The control cabinet of a welding machine is a folded shell, 600 mm wide and 200 deep outside, with 4 mm corner radii and 2 mm walls. It hangs on a wall and needs its upper end closed against dust and spatter.

The operator's controls sit in this end: isolator, power lamp, alarm, reset button and emergency stop, all for 22 mm holes. The isolator has a 64 mm square plate above and a block 54 wide below. The stop's head is 40 mm across, the other heads 29, and their blocks 30 wide.

Measure from the cabinet's middle and from the wall. The door's rim laps over the top and reaches back to 186 mm from the wall. An inverter stands inside, 145 to 225 mm right of the middle; keep the space above it free. 60 a year.

The plate closes the shell, so it takes the shell's own outline: 600 × 200 mm with 4 mm corners. It is laser-cut from 2 mm DC01, like the walls, so the weld round the edge joins equal thicknesses.

All five holes are 22.3 mm and lie in one row, 150 mm from the wall. That is about as near the operator as they can come: the isolator's square plate reaches 182 mm, and the door's rim begins at 186.

From left to right they stand at −200, −130, −70, −10 and 60 mm. The two larger controls, isolator and emergency stop, are at the ends with 70 mm to their neighbours; the small ones are 60 apart. That leaves 23 mm beside the isolator's plate and 35 beside the stop, so a gloved hand can hit the stop alone. The last block ends 75 mm right of the middle, well clear of the inverter.

CAD program (build123d, mm):

```python
"""Cabinet top. As one faces the door, x runs right from the cabinet's middle and y out from the wall; z = 0 is the upper face, and z runs down into the cabinet."""

from build123d import *

CAB_W = 600
CAB_D = 200
SHEET_T = 2
BEND_R = 2
CONTROLS_X, CONTROLS_OUT, CONTROL_HOLE = (-200, -130, -70, -10, 60), 150, 22.3  # in the top, so that the door carries no wire but its earth lead


def rod_z(d, z0, z1, x=0, y=0):
    return Solid.make_cylinder(d / 2, z1 - z0, Plane((x, y, z0)))


def cabinet_end(holes):
    """A plate that closes the shell, with holes (right, out, d)."""
    with BuildPart(mode=Mode.PRIVATE) as end:
        with BuildSketch():
            with Locations((0, CAB_D / 2)):
                RectangleRounded(CAB_W, CAB_D, BEND_R + SHEET_T)
        extrude(amount=SHEET_T)
        add([rod_z(d, 0, SHEET_T, right, out) for right, out, d in holes], mode=Mode.SUBTRACT)
    return end.part


with BuildPart() as top:
    add(cabinet_end([(right, CONTROLS_OUT, CONTROL_HOLE) for right in CONTROLS_X]))

result = top.part
```
